A toy quadcopter holds its height by a pressure sensor, which light and gusts from the rotors disturb. This piece shields the sensor while still letting the air pressure through. The sensor stands 1 mm high on a circuit board. A plastic tray 4.5 mm above the board backs the piece with a 3 mm wide bar over the sensor and a rim that crosses the bar's end 1.4 mm from the sensor's centre. The piece must stay on the tray during assembly and must not press hard on the sensor. Production needs 50,000 a year.

Pressure must get in slowly and light must not, which calls for open-cell foam in a dark colour. A 5 mm square covers the sensor and overlaps both the bar and the rim, so it has enough to stick to.

Between tray and sensor there are 3.5 mm. I make the foam 4 mm thick, so it is squeezed by 0.5 mm: enough to stay in contact, with little force on the sensor. Its edges end about 0.5 mm above the board, so some light can still come in from the side; a test has to show whether that matters.

The outline is a plain square with 1 mm corners, cut from sheet on a steel-rule die, which costs next to nothing in tooling.

CAD program (build123d, mm):

```python
"""Barometer foam. Open cells: it keeps light and rotor wash off the barometer."""

from build123d import *

FOAM_W = 5
FOAM_T = 4
PAD_CORNER = 1
width = FOAM_W
length = FOAM_W
thickness = FOAM_T

with BuildPart() as pad:
    with BuildSketch():
        RectangleRounded(width, length, PAD_CORNER)
    extrude(amount=thickness)

result = pad.part
```
